This plate closes a quadcopter's body from above and locks its four folding arms; 100 are needed a year. From its centre, with the nose toward -y, M3 spacers meet it at (±38, ±51) and (±60, ±24), arm pivots with M3 screws at (±50.9, ±50.9), and a mast foot with four M2.5 screws at (66 ± 7.5, ±7.5). A lock screw rides 17 mm from each pivot, from the outward diagonal to straight fore or aft, and must hold the arm at both ends against a 10 N sideways knock 203 mm from the pivot; it has a 3 mm stud and, under its 17 mm head, a 6 mm shoulder 1 mm high with a 0.2 mm chamfer. The screws at (±38, ±51) are the same. Supply leads pass a grommet for a 16 mm hole in a 2 mm panel at (30, -32), and signal leads rise near (0, 20).

The grommet asks for a 2 mm panel, so I rout the plate from 2 mm aluminium 7075-T6 sheet, with all features cut square to the face.

The knock puts 10 × 203 / 17 = 119 N on a lock screw. Friction can't be trusted with that, so each curved slot, 3.6 mm wide, has a seat of 6.1 mm at both ends for the screw's shoulder. The slot opens the seat's wall on the side toward its middle, so a knock that way bears on only (6 - 3.6) × 0.8 mm, at 62 MPa; that is still far below the sheet's yield, which is over 400 MPa. The seats are 1.2 mm deep for a 1 mm shoulder, so the head still clamps on the face. The slot's ends stop the stud. The four fixed screws get the same seats.

The outline is 160 × 157 mm. Lobes at the corners surround the slots, and a tab carries the mast. A 28 × 26 mm window passes the signal leads. Tumbling rounds the edges that leads touch, before anodising.

The part in CadQuery (millimetres):

```python
"""Top plate."""

import math
import cadquery as cq

PLATE_T = 2
PLATE_QUARTER = [(80, 14), (68, 22), (68, 44), (80, 56), (56, 80), (42, 66), (16, 68)]
PLATE_CORNER_R, WINDOW_R = 4, 4
DECK_POST = (38, 51)  # spacers under the four fixed screws
SIDE_POST = (60, 24)
DECK_WINDOW = (0, 13, 28, 26)  # x, y, width, length
DECK_GROMMET = (30, -32)  # for the modules' supply leads
GROMMET_HOLE = 16
M25_CLEAR = 2.7
M3_CLEAR = 3.4
ARM_ANGLES = (45, 135, 225, 315)
FOLDS = (45, -45, 45, -45)  # to lie fore and aft
PIVOT_RADIUS = 72
PIVOT_XY = PIVOT_RADIUS * math.cos(math.radians(45))
LOCK_X, LOCK_SLOT_W = 17, 3.6
THUMB_SEAT = (6.1, 1.2)
MAST_X = 66
MAST_HOLES = 15
CORNERS = ((1, 1), (-1, 1), (-1, -1), (1, -1))


def polar(r, angle):
    return r * math.cos(math.radians(angle)), r * math.sin(math.radians(angle))


def mirrored(point):
    """The point in all four quadrants."""
    return [(sx * point[0], sy * point[1]) for sx, sy in CORNERS]


def plate_blank():
    half = PLATE_QUARTER + [(-x, y) for x, y in reversed(PLATE_QUARTER)]
    outline = half + [(-x, -y) for x, y in half]
    return cq.Workplane("XY").polyline(outline).close().extrude(PLATE_T).edges("|Z").fillet(PLATE_CORNER_R)


def lock_slot(angle, fold):
    short = math.degrees((LOCK_SLOT_W - 3) / 2 / LOCK_X)  # the slot's ends stop the thumb screw
    start = min(angle, angle + fold) + short
    end = max(angle, angle + fold) - short
    middle = (start + end) / 2
    inner, outer = LOCK_X - LOCK_SLOT_W / 2, LOCK_X + LOCK_SLOT_W / 2
    return (
        cq.Workplane("XY", origin=(*polar(PIVOT_RADIUS, angle), 0))
        .moveTo(*polar(outer, start))
        .threePointArc(polar(outer, middle), polar(outer, end))
        .tangentArcPoint(polar(inner, end), relative=False)
        .threePointArc(polar(inner, middle), polar(inner, start))
        .tangentArcPoint(polar(outer, start), relative=False)
        .close()
        .extrude(PLATE_T)
    )


FRAME_HOLES = mirrored(DECK_POST) + mirrored(SIDE_POST) + mirrored((PIVOT_XY, PIVOT_XY))
MAST_SCREWS = [(MAST_X + x, y) for x, y in mirrored((MAST_HOLES / 2, MAST_HOLES / 2))]
LOCK_SEATS = [
    tuple(p + q for p, q in zip(polar(PIVOT_RADIUS, angle), polar(LOCK_X, angle + turn)))
    for angle, fold in zip(ARM_ANGLES, FOLDS)
    for turn in (0, fold)
]
THUMB_SEATS = LOCK_SEATS + mirrored(DECK_POST)


def make_top_plate():
    window = (
        cq.Workplane("XY", origin=(*DECK_WINDOW[:2], 0))
        .rect(*DECK_WINDOW[2:])
        .extrude(PLATE_T)
        .edges("|Z")
        .fillet(WINDOW_R)
    )
    plate = plate_blank().cut(window)
    for angle, fold in zip(ARM_ANGLES, FOLDS):  # lock slots
        plate = plate.cut(lock_slot(angle, fold))
    return (
        plate.faces(">Z")
        .workplane(origin=(0, 0, 0))
        .pushPoints(FRAME_HOLES)
        .hole(M3_CLEAR)
        .pushPoints(MAST_SCREWS)
        .hole(M25_CLEAR)
        .pushPoints([DECK_GROMMET])
        .hole(GROMMET_HOLE)
        # the screw's shoulder drops in at each end of its slot, and locks the arm
        .pushPoints(THUMB_SEATS)
        .circle(THUMB_SEAT[0] / 2)
        .cutBlind(-THUMB_SEAT[1])
    )


result = make_top_plate()
```
